This part carries a roller that presses a toothed belt inward inside a robot's arm plate, and slides to tighten it.

- Guide: a dovetail groove, 13.6 mm wide at its floor, 10.6 mm at its mouth, 2.5 mm deep. Above it the plate is hollow, with room for the roller and the belt; only toward the set screw does the way go on, 10.6 mm wide. The groove's floor is height 0.
- The part drops in through an opening 16.5 mm long. The plate ends at height 22.5 mm.
- Roller: 12 mm diameter, from height 10.3 to 18.3 mm, on a 4 x 20 mm steel pin that starts at height 0.
- A brass sleeve (5 mm outside, 6 mm long) surrounds the pin's upper end. It must be held with its lower end at height 15.8 mm, against the bearing's inner ring.
- An M3 set screw pushes from behind at height 14.3 mm.
- Belt force on the roller: up to 40 N, toward that screw.
- Indoors; 60 a year.

The part is a yoke, open toward the belt, on a dovetail foot. It is 15.5 mm long, so it drops through the 16.5 mm opening, and 21.8 mm high under the 22.5 mm limit. The foot is 13 mm wide and has 0.3 mm of play on each side.

The roller's slot runs from 10.0 to 18.6 mm, 0.3 mm clear at each face. Its back lies 7 mm from the axis, 1 mm behind the roller. Behind that, 4 mm of solid plastic takes the set screw.

The lower cheek has a 4.1 mm hole for the pin, and the groove's floor stops the pin from falling out. The upper cheek is 3.2 mm thick and reamed to 4.97 mm, so it grips the sleeve, which then carries the pin's end. This cheek takes at most about 60 % of the belt's force: 24 / (5 x 3.2) = 1.5 MPa.

It is printed solid in PLA, standing on its back. Dovetail and cheeks then need no support, and the belt presses the layers together.

The part in CadQuery (millimetres):

```python
"""Tensioner."""

import cadquery as cq

PUSH_FIT = 0.2
RUN_FIT = 0.3
LEAD_IN = 0.4
REAMED_FIT = 0.03  # holes that grip a shaft or pin are reamed after printing
PULLEY_BELT = 11.2
FLAT_Y = 34
DOME_WALL = 3
BLOCK_Y = FLAT_Y - DOME_WALL
PLATE_FLOOR = 55
ELBOW_DRIVE_Y = BLOCK_Y + 1
ELBOW_BELT_Y = ELBOW_DRIVE_Y + PULLEY_BELT
ROLLER_W = 8
ROLLER_PIN = 4
TENSIONER_Y = 57.5
TENSIONER_W = 10
DOVETAIL_W = 13
YOKE_NOSE = -4.5
YOKE_THROAT = 7
YOKE_BACK = 11
ROLLER_BEARING_W = 3
SLEEVE_D = 5
SLEEVE_L = 6
SLEEVE_Z = TENSIONER_Y - ELBOW_BELT_Y + ROLLER_BEARING_W / 2
YOKE_H = SLEEVE_Z + SLEEVE_L


def block(x, width, z):
    return cq.Workplane("XY", origin=(x[0], 0, z[0])).box(
        x[1] - x[0], width, z[1] - z[0], centered=(False, True, False)
    )


def dovetail(x, play=0):
    """The foot of a tensioner, or its groove, between two values of X."""
    half = [(DOVETAIL_W / 2 + play, 0), (DOVETAIL_W / 2 + play, 0.5), (TENSIONER_W / 2 + play, TENSIONER_Y - PLATE_FLOOR)]
    return (
        cq.Workplane("YZ", origin=(x[0], 0, 0))
        .polyline(half + [(-y, z) for y, z in half[::-1]])
        .close()
        .extrude(x[1] - x[0])
    )


low = TENSIONER_Y - ELBOW_BELT_Y - ROLLER_W / 2 - RUN_FIT
high = low + ROLLER_W + 2 * RUN_FIT
pin = cq.Workplane("XY").circle((ROLLER_PIN + PUSH_FIT / 2) / 2).extrude(low)
seat = (SLEEVE_D - REAMED_FIT) / 2
sleeve = cq.Workplane("XY", origin=(0, 0, high)).circle(seat).extrude(YOKE_H - high)

result = (
    block((YOKE_NOSE, YOKE_BACK), TENSIONER_W, (0, YOKE_H))
    .cut(block((YOKE_NOSE, YOKE_THROAT), TENSIONER_W, (low, high)))
    .union(dovetail((YOKE_NOSE, YOKE_BACK)))
    .cut(pin)  # the groove's floor shuts the pin in
    .cut(sleeve)  # the sleeve is pressed in flush
    .faces(">Z")
    .edges("%CIRCLE")
    .chamfer(LEAD_IN)
)
```
